- Insulating carrier for 19 contacts that sprung probes touch from above, in a robot tool plate.
- Heights from its metal seat; centre of the contact field is the origin, x to the right.
- Seat recess: 24 mm square, corners R2.5, 3.5 mm deep, with a drain channel 14 mm wide leaving at +x.
- Below the seat: a 22.4 mm step, 2 mm deep, then a 20.2 mm bore. A 20 × 1.5 O-ring seals here.
- M2 threads in the seat at (−9.5, −9.5) and (9.5, 9.5), for pan heads 4 mm wide.
- Contacts: one central, six at radius 3.8 mm, twelve at 7.6 mm, each ring evenly spaced from +x. Shanks 1.61 mm, knurled; heads 2 mm wide, 0.4 mm high, tops 3.4 mm above the seat. Epoxy, 1.5 mm deep, is poured round the shanks. Wires are then soldered to their lower ends.
- Probes press with 28 N in all. 50 V between neighbours; coolant and dust settle on top.
- It must go in one way only.
- 1,000 a year.

Only 1.8 mm separates neighbouring heads, so the plastic must resist tracking: glass-filled PBT with an index of 400 or more needs about 1.7 mm at 50 V in dirt. It also stands soldering heat near the contacts. It is injection moulded with the 19 holes cored at 1.6 mm.

A flange 23.6 mm square and 1.5 mm thick lies on the metal and takes the probes' push. The two screws only keep it there. A key reaching 1.8 mm into the drain channel fixes which way round it goes.

The contacts stand on a round boss, 20 mm wide and 1.5 mm above the flange, so liquid runs off them and a cloth reaches the heads. Below, a 20 mm spigot fills the O-ring and squeezes it by 20 percent against the 22.4 mm step. The spigot is hollow, 17.6 mm wide and 2.5 mm deep, and forms the cup for the epoxy. Its 1.2 mm wall and the other steps are at most 3 mm high and have no draft, so release from the mould is to be proved.

The part in FreeCAD (millimetres):

```python
"""Contact block. The sprung probes press its flange onto the metal seat. The contacts lie on a raised boss that sheds liquid and is wiped flat."""

import FreeCAD as App
import Part
from FreeCAD import Vector
from math import cos, radians, sin

M2_CLEAR = 2.4
PLAY = 0.2  # on each side of a piece that lies in a pocket
RECESS_W = 24
RECESS_R = 2.5
DRAIN_W = 14
RING_ID = 20
BLOCK_T, KEY_L, SPIGOT_H, BOSS_D, BOSS_H = 1.5, 2, 2.5, 20, 3
BLOCK_HOLES = [(-9.5, -9.5), (9.5, 9.5)]
POTTING_D = 17.6
CONTACT_PITCH = 3.8  # leaves 1.8 of creepage between the heads, for 50 V at pollution degree 3
CONTACT_HOLE = 1.6


def polar(r, angles):
    return [(r * cos(radians(a)), r * sin(radians(a))) for a in angles]


def hole(x, y, d):
    return Part.makeCylinder(d / 2, SPIGOT_H + BOSS_H + 1, Vector(x, y, -SPIGOT_H))


LINE_CONTACTS = polar(2 * CONTACT_PITCH, range(-90, 91, 30)) + polar(CONTACT_PITCH, range(0, 360, 60)) + [(0, 0)]
CODE_CONTACTS = polar(2 * CONTACT_PITCH, range(120, 241, 30))

side = RECESS_W - 2 * PLAY
key_w = DRAIN_W - 2 * PLAY
block = Part.makeBox(side, side, BLOCK_T, Vector(-side / 2, -side / 2, 0))
block = block.makeFillet(RECESS_R - PLAY, [e for e in block.Edges if e.BoundBox.ZLength > BLOCK_T / 2])
key = Part.makeBox(side / 2 + KEY_L, key_w, BLOCK_T, Vector(0, -key_w / 2, 0))  # keys it in the drain
boss = Part.makeCylinder(BOSS_D / 2, BOSS_H)
spigot = Part.makeCylinder(RING_ID / 2, SPIGOT_H, Vector(0, 0, -SPIGOT_H))
block = block.multiFuse([key, boss, spigot]).removeSplitter()

ends = sorted(block.Edges, key=lambda e: e.CenterOfMass.z)
block = block.makeChamfer(PLAY, [ends[0], ends[-1]])

block = block.cut(Part.makeCylinder(POTTING_D / 2, SPIGOT_H, Vector(0, 0, -SPIGOT_H)))
holes = [hole(x, y, CONTACT_HOLE) for x, y in LINE_CONTACTS + CODE_CONTACTS]
holes += [hole(x, y, M2_CLEAR) for x, y in BLOCK_HOLES]
block = block.cut(holes)

result = block
Part.show(result)
```
